Under a drone's deck, a holder must guide and lock a 0.4 kg battery that slides in from the front. From the craft's centre, with y rearward and depth below the deck, the battery is 48 mm wide, lies at depths 0.2 to 39.5 and ends at y = 58. A floating plug 24 mm wide, which reaches down to depth 13.1, meets it there, above a 34 x 12 mm cushion at depth 30. The battery's cap, 51 mm wide, has its rim at y = -53.5 and stops on the holder's front 0.5 mm further in. The battery's lug reaches x = -25.9 at y = -44.9, depth 32 to 36. A 6 mm thick latch centred at y = -47.9 turns on a 2 mm pin at x = -30, depth 24.3, against a spring at depth 12.3. Its switch, 13.3 x 5.3 mm, sits at x = -25.8, y = -35.5, depth 32.3. M3 screws at (±32.5, ±20) hold the holder to the deck and a payload at depth 23.5. Nuts project 1.5 mm below the deck, those over the holder's walls at (±27.4, ±44.4) and (±27.2, ±27.2). Water drains at (±12, 54). At full thrust the battery weighs 17 N and the payload 10 N. 3,000 yearly.

I mould a trough in tough PC-ABS and let the deck be its roof, which saves a wall and leaves the top open for the mould's core. The walls are 1.6 mm thick, with four ribs round the outside to stiffen them.

Inside it is 48.7 mm wide at the top, loose enough to slide. Two short lands on each wall narrow the play to 0.1 mm a side, and the mouth flares to catch the battery.

The two front ribs run on to the left as cheeks for the latch, with 2.2 mm holes for its pin. A slot in the wall lets the lug meet the latch's tooth. A peg for the spring and a pocket for the switch are on the same wall, so one mould slide forms both.

Four posts, 8.4 mm thick at the deck, reach down to the payload's face. A 4 mm hole at each end takes a threaded insert, so the payload comes off without loosening the bay. A notch in the rear wall takes the plug from above, and the top edge is cut away under the deck's nuts.

The model, in FreeCAD:

```python
"""Bay. Ribbed tunnel for the battery; the deck is its roof.

z runs up from the underside of the bay's floor, which lies 41.1 below the deck. ARM_Z, DECK_Z, BELLY_Z, PACK_Z, BAY_Z, LAMP_Z, PLUNGER_Z, SWITCH_Z and PIVOT's z are heights above the ground.
LUG_Z counts from the battery's underside, SPRING_Z and FINGER_AT from the latch's pin.
"""

import FreeCAD as App
import Part
from FreeCAD import Vector
from math import cos, radians, sin, tan

ROOT_R = 0.5  # inside corners of mouldings
DRAFT = 0.5
SHUT_DRAFT = 3  # on the edges of notches and open ends, where a mould's halves shut on each other
ARM_ANGLES = (-45, 45, 135, 225)  # rotors 1 to 4
ARM_Z = 81
PLATE_T, DECK_H = 1.5, 20
DECK_Z = ARM_Z - DECK_H / 2
BELLY_Z = DECK_Z - PLATE_T
BLOCK_R = 62.3
POST_PITCH = (23, 24)
TOE_R = 38.5
PACK_Z = 30
PACK_W = 48
TUB_H = 35.3
DRAIN_D, DRAIN_X, DRAIN_Y = 2.5, 12, 54  # the battery's drain holes; the bay's are 0.6 wider
CAP_RIM = -53.5
LUG_OUT, LUG_Y, LUG_L, LUG_Z, LUG_H = 25.9, -44.85, 5, 3.2, 4
OVERTRAVEL = 0.5  # the battery goes in this far past the latch's tooth, and its cushion pushes it back
BAY_WALL, BAY_ROOM, BAY_FRONT, BAY_REAR = 1.6, 48.7, CAP_RIM + OVERTRAVEL, 62.2
BAY_Z = PACK_Z - BAY_WALL
BAY_H, BAY_W = BELLY_Z - BAY_Z, BAY_ROOM + 2 * BAY_WALL
RIB_W, RIB_T, RIB_DROP, RIBS_Y = 56.5, 2.2, 2.5, (BAY_FRONT + 1.1, -43.5, 37, 51)
BAY_BOSS_AT = (65, 40)
BAY_BOSS_D = 8.4
INSERT_HOLE = 4
DOCK_W = 24
DOCK_Z = 28
DOCK_FLOAT = 0.4
STEADY_Y, STEADY_L, STEADY_PLAY = (-34, 44), 8, 0.1  # lands on the walls, which leave the battery this much a side
MOUTH_IN, MOUTH_L = 0.6, 1.5  # lead-in
LATCH_T = 6
CHEEK_OUT = 33.5
PIVOT = (-30, LUG_Y - LATCH_T / 2, PACK_Z + 15.2)
PIN_HOLE = 2.2
PIN_L = 12
SPRING_Z = 12
SPRING_PEG = 3.2
FINGER_AT = (-4.1, -10.8)
SWITCH = (13.3, 5.3, 6.5)
SWITCH_Y = -35.5
PLUNGER_OFF = 2.85
CRADLE_WALL, CRADLE_DEPTH, CRADLE_PLAY = 1.1, 4, 0.1
PLUNGER_Z = PIVOT[2] + FINGER_AT[1]
SWITCH_X, SWITCH_Z = -25.8, PLUNGER_Z + PLUNGER_OFF
LAMP_Z = 16
LAMP_H = 30


def lean(height, angle=DRAFT):
    """How far a drafted wall moves over that height."""
    return height * tan(radians(angle))


def polar(radius, angle, across=0):
    """The plan position of a point that lies across from a radius."""
    a = radians(angle)
    return radius * cos(a) - across * sin(a), radius * sin(a) + across * cos(a)


def corners(width, length):
    return [(sx * width / 2, sy * length / 2) for sx, sy in ((1, -1), (1, 1), (-1, 1), (-1, -1))]


def both_sides(half):
    """A closed outline from its right half."""
    return half + [(-x, y) for x, y in reversed(half)]


def polygon(points):
    """A closed wire through the points."""
    return Part.makePolygon(points + points[:1])


def rectangle(width, length, z, radius=0):
    """A centred rectangle at height z, with round corners if a radius is given."""
    if not radius:
        return polygon([Vector(x, y, z) for x, y in corners(width, length)])
    arcs = []
    for i, (x, y) in enumerate(corners(width - 2 * radius, length - 2 * radius)):
        around = [polar(radius, 90 * i + a) for a in (-90, -45, 0)]
        arcs.append([Vector(x + dx, y + dy, z) for dx, dy in around])
    edges = []
    for i, arc in enumerate(arcs):
        edges += [Part.LineSegment(arcs[i - 1][2], arc[0]).toShape(), Part.Arc(*arc).toShape()]
    return Part.Wire(edges)


def drafted(width, length, height, angle=DRAFT, radius=0):
    """A block on a centred rectangle at z = 0, which narrows towards its other end."""
    inset = lean(abs(height), angle)
    end = rectangle(width - 2 * inset, length - 2 * inset, height, radius - inset if radius else 0)
    return Part.makeLoft([rectangle(width, length, 0, radius), end], True, True)


def turned(*profile):
    """A solid of revolution about z from (radius, height) points."""
    face = Part.Face(polygon([Vector(r, 0, z) for r, z in profile]))
    return face.revolve(Vector(0, 0, 0), Vector(0, 0, 1), 360)


BLOCK_BOLTS = [polar(BLOCK_R + x, a, y) for a in ARM_ANGLES for x, y in corners(*POST_PITCH)]
TOE_SCREWS = [polar(TOE_R, a) for a in ARM_ANGLES]
BAY_BOSSES = corners(*BAY_BOSS_AT)
DRAINS = [(s * DRAIN_X, DRAIN_Y) for s in (1, -1)]
SPRING_WALL = -(BAY_W / 2 - lean(BELLY_Z - PIVOT[2] - SPRING_Z))


def bay_lands(side):
    """Two lands on one wall; they are ramped both ways, and follow the draft of the battery's sides."""
    face, back = (side * (PACK_W / 2 + out - lean(TUB_H + BAY_WALL)) for out in (STEADY_PLAY, STEADY_PLAY + 0.5))
    profile = [(face, -STEADY_L / 4), (back, -STEADY_L / 2), (back, STEADY_L / 2), (face, STEADY_L / 4)]
    height = BAY_H + 1
    return [
        Part.Face(polygon([Vector(x, y + dy, 0) for x, dy in profile])).extrude(Vector(side * lean(height), 0, height))
        for y in STEADY_Y
    ]


def mouth_outline(y, inset):
    """The mouth's lead-in, at one depth."""
    half, top, low = BAY_ROOM / 2 + MOUTH_IN, BAY_H + 2, BAY_WALL - MOUTH_IN
    slope = lean(BAY_H) / (top - low)
    low += inset
    points = both_sides([(half - inset - slope * (top - low), low), (half - inset, top)])
    return polygon([Vector(x, y, z) for x, z in points])


def bay_room():
    length = BAY_REAR - BAY_FRONT
    room = drafted(BAY_ROOM, length, BAY_WALL - BAY_H)
    room = room.translated(Vector(0, BAY_REAR - BAY_WALL - length / 2, BAY_H))
    room = room.makeFillet(ROOT_R, [e for e in room.Edges if e.CenterOfMass.z < BAY_H - 1])
    mouth = Part.makeLoft([mouth_outline(BAY_FRONT, 0), mouth_outline(BAY_FRONT + 2 * MOUTH_L, 2 * MOUTH_IN)], True, True)
    return room.fuse(mouth).removeSplitter().cut(bay_lands(-1) + bay_lands(1))


def lug_way():
    """The slot in the bay's left wall for the battery's lug and the latch's tooth."""
    width, height = 3.4, LUG_H + 3
    way = drafted(width, height, LUG_Y + LUG_L + OVERTRAVEL / 2 - BAY_FRONT)
    way = way.rotated(Vector(0, 0, 0), Vector(1, 0, 0), -90)
    return way.translated(Vector(-LUG_OUT - 0.8 + width / 2, BAY_FRONT, PACK_Z - BAY_Z + LUG_Z - 2 + height / 2))


def bay_notches():
    # under the frame's captive nuts
    notches = [drafted(16, 8, -2.4, 10).translated(Vector(x, y, BAY_H)) for x, y in BLOCK_BOLTS if abs(x) < RIB_W / 2]
    notches += [drafted(8, 7.6, -2.4, 10, 2.5).translated(Vector(x, y, BAY_H)) for x, y in TOE_SCREWS]
    # the battery plug slides down this one
    width = DOCK_W + 2 * DOCK_FLOAT + 2 * lean(BAY_H - DOCK_Z, SHUT_DRAFT)
    dock = drafted(width, 8, DOCK_Z - DOCK_FLOAT - BAY_H, SHUT_DRAFT)
    return notches + [dock.translated(Vector(0, BAY_REAR, BAY_H))]


def switch_cradle():
    """A pocket on the left wall, behind the latch, in which the switch is bedded."""
    length, width = (size + CRADLE_PLAY for size in SWITCH[:2])
    cradle = drafted(length + 2 * CRADLE_WALL + 0.2, width + 2 * CRADLE_WALL + 0.2, CRADLE_DEPTH + 0.5, DRAFT, CRADLE_WALL)
    cradle = cradle.translated(Vector(0, 0, -0.5))
    cradle = cradle.cut(drafted(length, width, CRADLE_DEPTH, -DRAFT))
    rim = [
        e for e in cradle.Edges
        if e.CenterOfMass.z > CRADLE_DEPTH - 0.01
        and abs(e.CenterOfMass.x) < length / 2 + 0.1
        and abs(e.CenterOfMass.y) < width / 2 + 0.1
    ]
    cradle = cradle.makeChamfer(0.3, rim)
    cradle = cradle.rotated(Vector(0, 0, 0), Vector(0, 1, 0), -90)
    return cradle.translated(Vector(SWITCH_X, SWITCH_Y, SWITCH_Z - BAY_Z))


pivot_z, boss_h, seat = PIVOT[2] - BAY_Z, BELLY_Z - LAMP_Z - LAMP_H, INSERT_HOLE / 2

bay_l = BAY_REAR - BAY_FRONT - 0.5
bay = drafted(BAY_W, bay_l, -BAY_H).translated(Vector(0, BAY_REAR - bay_l / 2, BAY_H))

ribs = []
for i, y in enumerate(RIBS_Y):
    left = CHEEK_OUT if i < 2 else RIB_W / 2  # the first two are the latch's cheeks
    rib = drafted(left + RIB_W / 2, RIB_T, -BAY_H - RIB_DROP)
    ribs.append(rib.translated(Vector((RIB_W / 2 - left) / 2, y, BAY_H)))
bay = bay.fuse(ribs).removeSplitter()

below_cheeks = [(-CHEEK_OUT, pivot_z - 5), (-CHEEK_OUT, -RIB_DROP), (0.4 - RIB_W / 2, -RIB_DROP)]
bay = bay.cut(Part.Face(polygon([Vector(x, 0, z) for x, z in below_cheeks])).extrude(Vector(0, BAY_FRONT, 0)))

bosses = [
    drafted(BAY_BOSS_AT[0], 2.4, -boss_h).translated(Vector(0, s * BAY_BOSS_AT[1] / 2, BAY_H))
    for s in (-1, 1)
]
bosses += [
    Part.makeCone(BAY_BOSS_D / 2 - lean(boss_h), BAY_BOSS_D / 2, boss_h, Vector(x, y, BAY_H - boss_h))
    for x, y in BAY_BOSSES
]
bay = bay.fuse(bosses).removeSplitter()
hole = turned((0, 0), (seat, 0), (seat - lean(boss_h / 2), -boss_h / 2), (seat, -boss_h), (0, -boss_h))
bay = bay.cut([hole.translated(Vector(x, y, BAY_H)) for x, y in BAY_BOSSES])

bay = bay.cut(bay_room())
bay = bay.cut(lug_way())
bay = bay.cut(bay_notches())
bay = bay.fuse(switch_cradle()).removeSplitter()
bay = bay.cut([Part.makeCylinder(DRAIN_D / 2 + 0.3, BAY_WALL, Vector(x, y, 0)) for x, y in DRAINS])

peg_at = Vector(SPRING_WALL + 0.2, PIVOT[1], pivot_z + SPRING_Z)
bay = bay.fuse(Part.makeCone(SPRING_PEG / 2, SPRING_PEG / 2 - 0.3, 2.2, peg_at, Vector(-1, 0, 0)))
pin_at = Vector(PIVOT[0], PIVOT[1] - PIN_L / 2, pivot_z)
bay = bay.cut(Part.makeCylinder(PIN_HOLE / 2, PIN_L, pin_at, Vector(0, 1, 0)))

result = bay.removeSplitter()
Part.show(result)
```
